- Hangs two steel rods, 20 mm in diameter and 238 mm long, under a machine's head mount. A pressing tool is clamped on the rods lower down.
- Datum: the point midway between the rods, on the mount's flat underside.
- Rods: 62 mm to either side, square to that face and parallel, so that the tool's clamp slides along both. Each has an M8 thread in its top end.
- Mount: M6 threads 12 mm deep, on the line between the rods, 34 mm left and 30 mm right.
- A plate stands 15 mm behind that line; to the front, 26 mm are free.
- The tool presses upward with up to 113 N, 99 mm in front of the rods.
- One per machine, 60 a year. Dry, warm surroundings.

Parallel rods are the point of this piece, so both seats are bored in one set-up in a single milled part. Two separate holders would have to be aligned by hand.

The tool's push gives 113 x 99 = 11,200 N mm of tilt, half of it on each rod. A 10 mm plate alone would grip the rods too briefly, so two bosses, 28 mm in diameter, reach 20 mm down. With a lever of about 13 mm inside the seat, each wall takes some 420 N, around 2 MPa.

The seats end at the plate's underside. An M8 countersunk screw from above pulls each rod against that face, and its head lies flush in the top face.

The plate is 160 mm long and 29.6 mm wide, which stays 0.2 mm clear of the plate behind. Two M6 x 20 screws from below go 10 mm into the mount. Tilting over the plate's front edge, 14.8 mm from the screws and 84.2 mm from the push, loads each with 113 x 84.2 / 14.8 / 2, about 320 N, little for an M6.

CAD program (OpenSCAD, mm):

```openscad
// Rod plate. The brief's datum lies at (0, 99, 6); y points to the rear and z up.

$fn = 96;
eps = 0.01;

SIDES = [-1, 1];
M6_CLEAR = 6.6;
M8_CLEAR = 9;
M8_COUNTERSINK = 2.24 * 8;  // ISO 10642
LEAD_IN = 0.5;
MOUNT_Z = 6;
ROD_D = 20;
ROD_X = 62;
ROD_Y = 99;
ROD_BOSS = 20;
ROD_PLATE_T = 10;
ROD_PLATE_SCREWS = [-34, 30];
BAR_D = 30;
ROD_TOP = MOUNT_Z - ROD_PLATE_T;

// Cutters go down from the origin.
module drill(d, depth) {
    translate([0, 0, -depth])
        cylinder(d = d, h = depth + eps);
}

module cone(small, large) {
    depth = (large - small) / 2;
    translate([0, 0, -depth])
        cylinder(r1 = small / 2, r2 = large / 2 + eps, h = depth + eps);
}

// A reamed or fine-bored hole with its lead-in.
module seat(d, depth) {
    drill(d, depth);
    cone(d, d + 2 * LEAD_IN);
}

module countersink(clear, head, depth) {
    drill(clear, depth + eps);
    cone(clear, head);
}

module panel(size, radius) {
    offset(r = radius)
        square([size[0] - 2 * radius, size[1] - 2 * radius], center = true);
}

difference() {
    union() {
        translate([0, ROD_Y, ROD_TOP])
            linear_extrude(ROD_PLATE_T)
                panel([2 * ROD_X + 36, BAR_D - 0.4], 2);
        for (side = SIDES)
            translate([side * ROD_X, ROD_Y, ROD_TOP - ROD_BOSS])
                cylinder(d = ROD_D + 8, h = ROD_BOSS + eps);
    }

    for (side = SIDES) {
        translate([side * ROD_X, ROD_Y, ROD_TOP - ROD_BOSS])
            mirror([0, 0, 1])
                seat(ROD_D, ROD_BOSS);
        translate([side * ROD_X, ROD_Y, MOUNT_Z])
            countersink(M8_CLEAR, M8_COUNTERSINK, ROD_PLATE_T);
    }

    for (x = ROD_PLATE_SCREWS)
        translate([x, ROD_Y, MOUNT_Z])
            drill(M6_CLEAR, ROD_PLATE_T + eps);
}
```
